A cable chain rolls out along the top of a moving boom but is wider than the free space there. It needs a track to lie on. Sixty a year.

Measured from the boom's centreline; the chain lies toward the front:
- The boom is a steel box, 150 wide. The chain covers the band from 8 to 168 mm in front of the centreline.
- Guide rollers and their axles pass above the boom's top and reach to 7 mm behind the centreline.
- The chain's fixed end is held by two M6 screws at 66 and 110 mm. A cable hood begins 26 mm ahead of them.
- The chain's fold moves up to 1,850 mm back from those screws; the boom ends at 1,914 mm.
- Chain and leads weigh less than 100 N. Weld spatter falls on it.

A flat strip is enough: 179 mm wide, from 175 in front of the centreline to 4 behind it. That carries the whole chain with 7 mm to spare at the front and keeps 3 mm clear of the passing axles. It starts at the hood and runs 1,940 mm to the boom's end, so the fold never leaves it.

The strip overhangs the boom by 100 mm. If all 100 N stood on the outer edge and only 100 mm of length helped, the bending stress in 8 mm plate would be about 9 MPa. A folded lip isn't needed, and without one spatter can be swept off.

The thickness is useful for the screws. The two M6 threads are tapped straight into the 8 mm, so no nuts are needed underneath. I take S235, laser cut, because it is welded along the boom, which is of the same steel.

The part in build123d (millimetres):

```python
"""Shelf."""

import math
from build123d import *

boom_z = 1610
boom_length = 3400
boom_height = 200
boom_width = 150
boom_tip = -1580
boom_back = -135
boom_x = boom_back - boom_width / 2
boom_top = boom_z + boom_height / 2
shelf_front, shelf_back, shelf_thick = -385, -206, 8
hood_y = -250
hood_length = 130
shelf_y = hood_y + hood_length
drag_r = 125
drag_height = 50
drag_bend_links = 7
drag_pitch = 2 * drag_r * math.sin(math.pi / 2 / drag_bend_links)
drag_holes = (-22, 22)
boom_drag_width, boom_drag_links = 160, (22, 12)
boom_drag_at = Vector(-378, 1130, boom_top + shelf_thick + drag_height / 2 + drag_r)
boom_drag_x = [boom_drag_at.X + boom_drag_width / 2 + h for h in drag_holes]
boom_drag_y = [boom_drag_at.Y - n * drag_pitch for n in boom_drag_links]


def top(z):
    return Plane.XY.offset(z)


def drill(plane, spots, diameter, depth):
    """Plain holes, and through threads at their major diameter."""
    with Locations(plane), Locations(*spots):
        Cylinder(diameter / 2, depth, align=(Align.CENTER, Align.CENTER, Align.MAX), mode=Mode.SUBTRACT)


def block(xs, ys, zs, mode=Mode.ADD):
    with Locations((sum(xs) / 2, sum(ys) / 2, sum(zs) / 2)):
        Box(*(abs(b - a) for a, b in (xs, ys, zs)), mode=mode)


with BuildPart() as shelf:
    block((shelf_front - boom_x, shelf_back - boom_x), (0, boom_tip + boom_length - shelf_y), (0, shelf_thick))
    drill(top(shelf_thick), [(x - boom_x, boom_drag_y[0] - shelf_y) for x in boom_drag_x], 6, shelf_thick)

result = shelf.part
```
